The air controls of a lifting arm, about 4.4 kg in all, are to be mounted and piped on the bench and then put into their cabinet as one unit. The cabinet is 352 × 421 mm inside, with four M8 studs at ±145 mm across and ±192 mm up from its centre, on which the part rests 6.8 mm off the back wall. From the same centre, the units take M4 screws from behind: a filter at (60, −70) and regulators at (−110, −60) and (−45, −60), each with threads 17 mm to either side, and a valve block at (±110, 55) and (±110, 105); 60 sets are built a year in dusty halls.

A flat sheet does the whole job, because the cabinet already gives the stiffness and four studs hold the corners. It is 320 × 405 mm, which leaves 16 mm at each side and 8 mm above and below for lowering it in with the valves attached.

I choose 3.04 mm aluminium 5052. It carries 4.4 kg easily, weighs about 1 kg and needs no paint.

Four 9 mm holes drop over the M8 studs. Ten 4.5 mm holes take the M4 screws. Their heads are 4 mm high and lie in the 6.8 mm gap behind, so they clear the wall and need no countersinks. An M4 × 10 screw has 7 mm of thread left in the valve.

Every hole is a plain round one, so the laser finishes the part in one pass. The corners have a 5 mm radius for handling.

The model, in build123d:

```python
"""Valve panel."""

from build123d import *

T3 = 3.04
CLEAR = {4: 4.5, 5: 5.5, 6: 6.6, 8: 9, 10: 11, 12: 13.5}
CABINET_BOLT_AT = (145, 192)
PANEL = (320, 405)
FILTER_AT, ISLAND_AT, REGULATORS_AT, VALVE_HOLES = (60, -70), (0, 80), [(-110, -60), (-45, -60)], (-17, 17)


def corners(x, y):
    return [(x, y), (-x, y), (-x, -y), (x, -y)]


VALVE_SCREWS = [(x + dx, y) for x, y in (FILTER_AT, *REGULATORS_AT) for dx in VALVE_HOLES] + [(ISLAND_AT[0] + x, ISLAND_AT[1] + y) for x, y in corners(110, 25)]

with BuildPart() as panel:
    with BuildSketch():
        RectangleRounded(*PANEL, 5)
    extrude(amount=T3)
    with Locations(*corners(*CABINET_BOLT_AT)):
        Hole(CLEAR[8] / 2)
    with Locations(*VALVE_SCREWS):
        Hole(CLEAR[4] / 2)

result = panel.part
```
